The highest piece of a 30 m floodlight mast: the upper end of its lightning rod.

What it must do
- Take the strike and lead it down through at least 50 mm² of steel.
- End 910 mm above the top of the collar that holds it.

What it fits
- The collar has an upright bore of 16.25 mm, 60 mm deep and open at both ends. The joint is permanent.

What it meets
- Gusts of 1 kPa from any side.
- Rain, frost and sun; nobody maintains it.

Quantity: 60 a year.

A plain round bar does all of this. At 16 mm in diameter it slides into the collar's bore with 0.25 mm of play, and it has 201 mm² of steel, four times what the lightning path needs.

Wind hardly loads it. A gust puts 0.016 x 0.91 m² x 1 kPa = 15 N on the bar, halfway up. At the collar that is 6.6 N m over 402 mm³, or 16 MPa, so S235 is ample.

The length is 970 mm: 910 mm in the open and 60 mm to fill the collar's bore.

The bar is bought bright drawn, since a hot-rolled one may be up to 0.5 mm over size and would not enter the bore. It is sawn off, and its upper end is turned to a point 32 mm long, with a flat of 2 mm at the end. Only the last 14 mm of that point have less than 50 mm² of steel. It is welded into the collar and then galvanised with the rest of the rod.

The model, in CadQuery:

```python
"""Rod tip. It stands on z = 0, which is 60 mm below the top of the collar."""

import cadquery as cq

ROD_STEP = 3690
TIP_D = 16
ROD_TOP = 4600
PLUG_IN = 40
PLUG_OUT = 20
POINT_L, POINT_D = 32, 2
TIP_L = ROD_TOP - ROD_STEP + PLUG_OUT + PLUG_IN


def turned(*outline):
    """Revolves (radius, z) corners about z."""
    return cq.Workplane("XZ").polyline(outline).close().revolve(360, (0, 0), (0, 1))


result = turned((0, 0), (TIP_D / 2, 0), (TIP_D / 2, TIP_L - POINT_L), (POINT_D / 2, TIP_L), (0, TIP_L))
```
